This is one side wall of a welded control console, with a door opening and the row of supply connections. We build 150 a year, to IP54.

Look from inside; x runs right from the console's back face, z up from the deck.
- The wall ends at x = 504.7, against a bevelled end panel. The top sheet lies on it at z = 838 up to x = 264.8, then slopes down at 40 degrees.
- Door opening: x 49.5 to 469.5, z 42 to 791, its top sloping at 40 degrees from x = 244.5.
- Hinge screws M5: x = 29, z = 165, 193, 635 and 663.
- Connections at x = 22.5: air M14 at z = 54, mains M20 at 104, guard M16 at 254, pendant M20 at 314, and two 22 mm control devices at 494 and 554.
- Deck threads M5: x = 144.5, 304.5 and 464.5, 11 mm outside the wall's face.

The wall is mostly opening, so what matters is the frame of metal left round it. I cut it from 2 mm DC01 in one piece, since a frame welded from strips would warp and need sealing. The laser cuts the outline, the five-sided opening and every hole in one setting, which keeps hinges and door in line.

The strip beside the door is 49.5 mm wide. A 22.5 mm device hole in it leaves 11 mm to the back edge and nearly 16 mm to the door. The connection holes are 0.5 mm over their threads, and the hinge holes are 5.5 mm. The opening's corners have a 2 mm radius.

Only the bottom edge is folded. Its flange turns outward, so the three deck screws can be driven without reaching into the wired console. The other edges stay plain for welding to the back, end and top. The wall is powder-coated with the finished console.

The model, in CadQuery:

```python
"""Far console side. Here the console's back face is at x = 272.5, y is the height above the floor with the deck at 86, and z runs inward from the wall's outer face."""

import math
import cadquery as cq

TUBE = 80
DECK_THICK = 6
DECK_TOP = TUBE + DECK_THICK
SHEET, SEAM = 2, 1
CABINET_HIGH, CABINET_HALF = 840, 210
CABINET_TOP = DECK_TOP + CABINET_HIGH
CONSOLE_SEAM = 272
DESK_KNEE = 538
CONSOLE_END = 808
DESK_SLOPE, BEVEL = 40, 30
FOOT_FLANGE = 16
FOOT_SCREW_AT = 221
CONSOLE_FEET = (417, 577, 737)
DOOR_LEFT = 322
DOOR_KNEE = 517
DOOR_RIGHT = 742
DOOR_LOW = 128
DOOR_HIGH = 877
DOOR_GAP = 3
HINGE_AT = (265, 735)
HINGE_HOLES = (22, 14)
BUTTON_HOLE = 22.5
INLET_X = 295
RELEASE_Z = 580
SELECTOR_Z = 640
INLETS = {"Mains inlet": (190, 20), "Air inlet": (140, 14), "Guard socket": (340, 16), "Pendant socket": (400, 20)}  # height and thread
CLEARANCE = {3: 3.4, 4: 4.5, 5: 5.5, 6: 6.6, 8: 9, 10: 11, 14: 15.5}

SETBACK = 2 * SHEET
WALL_LOW, WALL_TOP = DECK_TOP + SETBACK, CABINET_TOP - SHEET
INNER_KNEE = DESK_KNEE - SHEET * math.tan(math.radians(DESK_SLOPE / 2))
BEVEL_START = CONSOLE_END - BEVEL
WELD_SETBACK = SHEET * math.tan(math.radians(22.5))


def under_desk(x):
    return WALL_TOP - (x - INNER_KNEE) * math.tan(math.radians(DESK_SLOPE))


def holes_of(d, spots):
    return cq.Workplane("XY").pushPoints(spots).circle(d / 2).extrude(SHEET)


HINGE_X = DOOR_LEFT + DOOR_GAP / 2
start, end = CONSOLE_SEAM + SEAM / 2, BEVEL_START - WELD_SETBACK

# The wall, rounded at the knee
wall = (
    cq.Workplane("XY")
    .polyline([(start, WALL_LOW), (end, WALL_LOW), (end, under_desk(end)), (INNER_KNEE, WALL_TOP), (start, WALL_TOP)])
    .close()
    .extrude(SHEET)
    .edges(cq.selectors.NearestToPointSelector((INNER_KNEE, WALL_TOP, SHEET / 2)))
    .fillet(SHEET)
)

# The door opening
shoulder = DOOR_HIGH - (DOOR_RIGHT - DOOR_KNEE) * math.tan(math.radians(DESK_SLOPE))
door = (
    cq.Workplane("XY")
    .polyline([(DOOR_LEFT, DOOR_LOW), (DOOR_RIGHT, DOOR_LOW), (DOOR_RIGHT, shoulder), (DOOR_KNEE, DOOR_HIGH), (DOOR_LEFT, DOOR_HIGH)])
    .close()
    .extrude(SHEET)
    .edges("|Z")
    .fillet(2)
)
wall = wall.cut(door)

# Hinge screws, inlets and buttons
hinge_spots = [(HINGE_X - HINGE_HOLES[0], z + s * HINGE_HOLES[1]) for z in HINGE_AT for s in (1, -1)]
wall = wall.cut(holes_of(CLEARANCE[5], hinge_spots))
for z, thread in INLETS.values():
    wall = wall.cut(holes_of(thread + 0.5, [(INLET_X, z)]))
wall = wall.cut(holes_of(BUTTON_HOLE, [(INLET_X, RELEASE_Z), (INLET_X, SELECTOR_Z)]))

# The foot flange and its bend, drawn in section
flange_end = -SHEET - (FOOT_FLANGE + 4)
diagonal = math.sqrt(0.5)
foot_flange = (
    cq.Workplane("YZ", origin=(start, 0, 0))
    .moveTo(WALL_LOW, SHEET)
    .threePointArc((WALL_LOW - SETBACK * diagonal, -SHEET + SETBACK * diagonal), (DECK_TOP, -SHEET))
    .lineTo(DECK_TOP, flange_end)
    .lineTo(DECK_TOP + SHEET, flange_end)
    .lineTo(DECK_TOP + SHEET, -SHEET)
    .threePointArc((WALL_LOW - SHEET * diagonal, -SHEET + SHEET * diagonal), (WALL_LOW, 0))
    .close()
    .extrude(end - start)
)
foot_screw_z = -SHEET - (FOOT_SCREW_AT - CABINET_HALF - SHEET)
foot_holes = (
    cq.Workplane("XZ", origin=(0, DECK_TOP, 0))
    .pushPoints([(x, foot_screw_z) for x in CONSOLE_FEET])
    .circle(CLEARANCE[5] / 2)
    .extrude(-SHEET)
)

result = wall.union(foot_flange.cut(foot_holes))
```
